The forearm of a balancing arm is a square tube gripped between two wider-set straps. The gap between tube and strap has to be filled at each bolt.

- Tube: 50 mm square, 5 mm wall, 7 mm corner radius.
- Inside the tube a steel sleeve stands round each bolt: 18 mm outside, 12.5 mm bore, 50 mm long, its ends flush with the tube's faces. It helps to carry the clamp through the tube.
- Strap: 65 mm high; its inner face is 46 mm from the tube's middle plane.
- One M12 class 10.9 bolt crosses everything at each place, on the tube's centreline. It clamps with about 55 kN.
- The joint must hold about 7 kN across the bolt by friction, without slip.
- The straps must end up parallel, since bearings run between them further along.
- Two bolts, both sides: four per machine, 400 a year. Indoors.

From the tube's face at 25 mm to the strap at 46 mm is 21 mm, so that is the finished thickness. I saw the block from 35 x 25 mm flat bar, which leaves 4 mm to machine off once it is welded on, and drill it 13.5 mm for the bolt.

It is 35 mm wide because the tube's flat is only 36 mm between its corner radii: the block sits on flat metal, and the weld lies where the corner falls away. Along the tube it is 56 mm long, which spreads the clamp. Spread over 1,817 mm² at the strap, 55 kN is about 30 MPa. At the tube it is less even: the sleeve's end meets only 111 mm² of the block round its hole, and all 55 kN there would be about 494 MPa, twice what S235 bears before it yields. At 235 MPa the sleeve takes 26 kN. The other 29 kN goes through the block's long edges into the tube's two side walls, about 52 MPa over 2 x 5 x 56 = 560 mm². So S235 will do, provided that the sleeve is no longer than the tube is wide and both long edges are welded over their full length.

The blocks are welded to the tube, because loose ones would add a slipping face on each side. Welding tilts them slightly, so the outer faces are machined afterwards to the fork's inside width. That makes the straps parallel, and these faces stay unpainted so that they grip.

CAD program (FreeCAD, mm):

```python
"""Packer, as finished. z = 0 is the tube's face, 25 from its middle plane; x runs along the tube."""

import FreeCAD as App
import Part
from FreeCAD import Vector

CLEAR = {4: 4.5, 5: 5.5, 6: 6.6, 8: 9, 10: 11, 12: 13.5, 16: 17.5, 20: 22}
NEEDLE_W = 30
THRUST_T = 1.5
THRUST_IN = 2.5
FORK_PLAY = 0.5
PLAIN_FLANGE = (35, 1.5)
TUBE = 50
ELBOW_T = 10
MAIN_EYE_W = 2 * (THRUST_IN + NEEDLE_W)
ELBOW_HALF = MAIN_EYE_W / 2 + THRUST_T + FORK_PLAY / 2 + ELBOW_T  # outside of the elbow plates
FORK_HALF = ELBOW_HALF + PLAIN_FLANGE[1] + FORK_PLAY / 2  # inside of straps and rod fork
PACKER_T, PACKER_W, PACKER_LEN = FORK_HALF - TUBE / 2, 35, 56

packer = Part.makeBox(PACKER_LEN, PACKER_W, PACKER_T, Vector(-PACKER_LEN / 2, -PACKER_W / 2, 0))
packer = packer.cut(Part.makeCylinder(CLEAR[12] / 2, PACKER_T))

result = packer
Part.show(result)
```
